Requirements for the piece that anchors a hatch hinge inside a drone's plastic skin:
- The skin is 1.5 mm thick, too thin to hold a thread.
- Each hinge leaf is 2.5 mm thick at its screws and sits on 0.1 mm of sealant. It has two M3 x 8 screws, 12 mm apart.
- The screws stand 20 mm from the hatch's seam. A sealing frame inside the skin reaches 9 mm from that seam.
- It is bonded to the skin beforehand, since nobody can reach behind it with a spanner later.
- Hand loads only; the hatch is opened for every battery change.

Each aircraft has eight, so 480 a year.

Threads that are loaded at every battery change belong in metal, so this is a small 6061-T6 plate with two tapped M3 holes. The outline is laser-cut, and the holes are drilled and tapped in a jig to hold the 12 mm pitch.

The screw sets the thickness. Of its 8 mm, the leaf, sealant, skin and adhesive use about 4.15, so 3.85 mm are left. A 4 mm plate uses all of that, more than seven turns, and the screw's end does not stand out into the bay.

At 22 x 12 mm the plate leaves 5 mm of metal beyond each hole's centre and spreads the pull over the skin. Its edge stays 14 mm from the seam, 5 mm clear of the sealing frame. The corners are rounded to 2 mm.

The part in build123d (millimetres):

```python
"""Hinge backing plate."""

from functools import cache
from build123d import *

HINGE_PIN = 3
HATCH_LEAF = dict(long=22, tongue=10, gap=0.1, knuckle=6, pin=HINGE_PIN, back=3.2, face=0.7, reach=30, relief=4.8, line=20, pitch=12, corner=1.6)
BACKING = 4


@cache
def make_backing_plate(pitch):
    with BuildPart() as plate:
        with BuildSketch():
            RectangleRounded(pitch + 10, 12, 2)
            with GridLocations(pitch, 0, 2, 1):
                Circle(1.5, mode=Mode.SUBTRACT)      # M3
        extrude(amount=BACKING)
    return plate.part


result = make_backing_plate(HATCH_LEAF['pitch'])
```
